Each leg of a motion platform ends in a universal joint, and this housing carries the joint's swivel shaft, 40 mm from a flat mounting plate and parallel to it. It holds two 25 x 47 x 15 taper roller bearings (32005), a 35 x 50 x 7 lip seal at the front, and a Ø38 x 7 locknut behind the rear bearing. A cover with four M4 screws on 42 x 40 mm closes the rear. The leg's pin crosses the shaft's axis 48 mm in front of the housing and brings up to 9 kN, towards the plate or away from it, and leans to the side as the leg swings. It also leans along the shaft: at the lower joints by 28 degrees in the middle pose and by up to 53, at the upper joints by 15 and by up to 70, so that up to 8.5 kN of it is thrust. Some housings stand on their plate and others hang from it, in dry halls; 480 are needed a year.

The load hangs in front, so the bearings should stand well apart. I seat their outer rings against a middle rib 40 mm long, back to back, which widens the effective support. The body is 88 mm long, 58 wide and 68 high, milled from 6061 and anodised. Both seats are turned in one chucking so that they share an axis; at 46.96 mm they grip the rings.

The foot is 104 mm wide and 20 thick, with six M8 screws 40 mm to each side. When 9 kN pulls straight away from the plate, the block tips about its rear edge and each front screw sees about 6 kN, which an M8 carries. Two Ø6 dowels fix the position. The thinnest outer wall is 3 mm, above the seal, where no bearing load acts. A pattern for castings would still leave all the seats to machine, so 480 a year are cut from solid.

The part in FreeCAD (millimetres):

```python
"""Joint block. The origin lies on the shaft's axis at the front face; z runs to the rear, y away from the mounting plate, which lies at y = -40."""

import math
import FreeCAD as App
import Part
from FreeCAD import Vector

BLOCK_L, BLOCK_W, BLOCK_AXIS, BLOCK_CROWN, BLOCK_BEVEL = 88, 58, 40, 28, 6
FOOT_W, FOOT_T, FOOT_HOLE_X, FOOT_PITCH, FOOT_SPOT = 104, 20, 40, 30, 2
DOWEL_D = 6
TAPER_OD = 47
TAPER_T = 15
SEAL_OD = 50
SEAL_SEAT = 8
SHAFT_SHOULDER = -1
SPACER_L = 10
RIB_D, RIB_L, REAR_BORE = 40, 40, 49  # the cups stand back to back against the rib
FRONT_CUP_Z = SHAFT_SHOULDER + SPACER_L + TAPER_T
REAR_CUP_Z = FRONT_CUP_Z + RIB_L
LOCKNUT_Z = REAR_CUP_Z + TAPER_T  # the locknut is drawn up until the bearings have no play
COVER_PITCH = (42, 40)
CUP_SEAT = TAPER_OD - 0.04
PITCH = {3: 0.5, 4: 0.7, 5: 0.8, 6: 1, 8: 1.25, 10: 1.5, 12: 1.75}
CLEARANCE = {3: 3.2, 4: 4.5, 5: 5.5, 6: 6.6, 8: 9}
COUNTERBORE = {6: (11, 6.5), 8: (14, 9)}
TAP_DEPTH = {"cover": 10, "foot": 16, "fork": 13, "motor": 17, "stud": 18, "housing": 14, "retainer": 14, "nut": 12, "nipple": 7, "key hole": 12}


def corners(pitch, centre=(0, 0)):
    return [(centre[0] + i * pitch[0] / 2, centre[1] + k * pitch[1] / 2) for i, k in ((-1, -1), (1, -1), (1, 1), (-1, 1))]


def at(points, z=0):
    return [App.Placement(Vector(x, y, z), App.Rotation()) for x, y in points]


def contour(start, *steps, bore=False):
    """A turned line as (radius, z). Each step is (diameter, z of its end[, chamfer]); every outer corner is chamfered."""
    way, line = -1 if bore else 1, []
    for k, (d, end, *edge) in enumerate(steps):
        for z, along, other in ((start, 1, k - 1), (end, -1, k + 1)):
            drop = way * (d - steps[other][0]) / 2 if 0 <= other < len(steps) else d
            c = min(edge[0] if edge else 0.5, drop)
            for corner in [(d / 2 - way * c, z), (d / 2, z + along * c)][::along] if c > 0 else [(d / 2, z)]:
                if not line or math.dist(corner, line[-1]) > 1e-6:
                    line.append(corner)
        start = end
    return line


def half_section(outside):
    line = outside + [(0, outside[-1][1]), (0, outside[0][1])]
    points = [Vector(r, 0, z) for r, z in line]
    return Part.Face(Part.makePolygon(points + points[:1]))


def drilled(place, d, depth):
    hole = Part.makeCylinder(d / 2, depth, Vector(0, 0, -depth))
    return hole.transformed(place.toMatrix())


def core_size(d):
    return round(d - PITCH[d] + 0.01, 1)


def core_depth(d, depth):
    return depth + 2.5 * PITCH[d]


def tapped(place, d, depth):
    return [drilled(place, d, depth), drilled(place, core_size(d), core_depth(d, depth))]


def counterbored(place, d, depth, sunk=None):
    return [drilled(place, CLEARANCE[d], depth), drilled(place, COUNTERBORE[d][0], sunk or COUNTERBORE[d][1])]


FOOT_SCREWS = [(x, BLOCK_L / 2 + k * FOOT_PITCH) for x in (-FOOT_HOLE_X, FOOT_HOLE_X) for k in (-1, 0, 1)]
FOOT_DOWELS = [(k * FOOT_HOLE_X, (BLOCK_L - k * FOOT_PITCH) / 2) for k in (-1, 1)]


def on_foot(points, height=0):
    """Places on a block's sole, or so far above it, looking away from what it stands on."""
    turn = App.Rotation(Vector(1, 0, 0), -90)
    return [App.Placement(Vector(x, height - BLOCK_AXIS, z), turn) for x, z in points]


def block_face(below):
    half = BLOCK_W / 2
    points = [
        Vector(-half, -below, 0),
        Vector(half, -below, 0),
        Vector(half, BLOCK_CROWN - BLOCK_BEVEL, 0),
        Vector(half - BLOCK_BEVEL, BLOCK_CROWN, 0),
        Vector(-half + BLOCK_BEVEL, BLOCK_CROWN, 0),
        Vector(-half, BLOCK_CROWN - BLOCK_BEVEL, 0),
    ]
    return Part.Face(Part.makePolygon(points + points[:1]))


BLOCK_BORE = contour(0, (SEAL_OD, SEAL_SEAT), (CUP_SEAT, FRONT_CUP_Z), (RIB_D, REAR_CUP_Z, 0), (CUP_SEAT, LOCKNUT_Z), (REAR_BORE, BLOCK_L), bore=True)

block = block_face(BLOCK_AXIS).extrude(Vector(0, 0, BLOCK_L))
foot = Part.makeBox(FOOT_W, FOOT_T, BLOCK_L, Vector(-FOOT_W / 2, -BLOCK_AXIS, 0))
block = block.fuse(foot).removeSplitter()
block = block.cut(half_section(BLOCK_BORE).revolve(Vector(0, 0, 0), Vector(0, 0, 1), 360))

holes = []
for place in on_foot(FOOT_SCREWS, FOOT_T):
    holes += counterbored(place, 8, FOOT_T, FOOT_SPOT)
for place in on_foot(FOOT_DOWELS, FOOT_T):
    holes.append(drilled(place, DOWEL_D, FOOT_T))
for place in at(corners(COVER_PITCH), BLOCK_L):
    holes += tapped(place, 4, TAP_DEPTH["cover"])
for hole in holes:
    block = block.cut(hole)

result = block.removeSplitter()
Part.show(result)
```
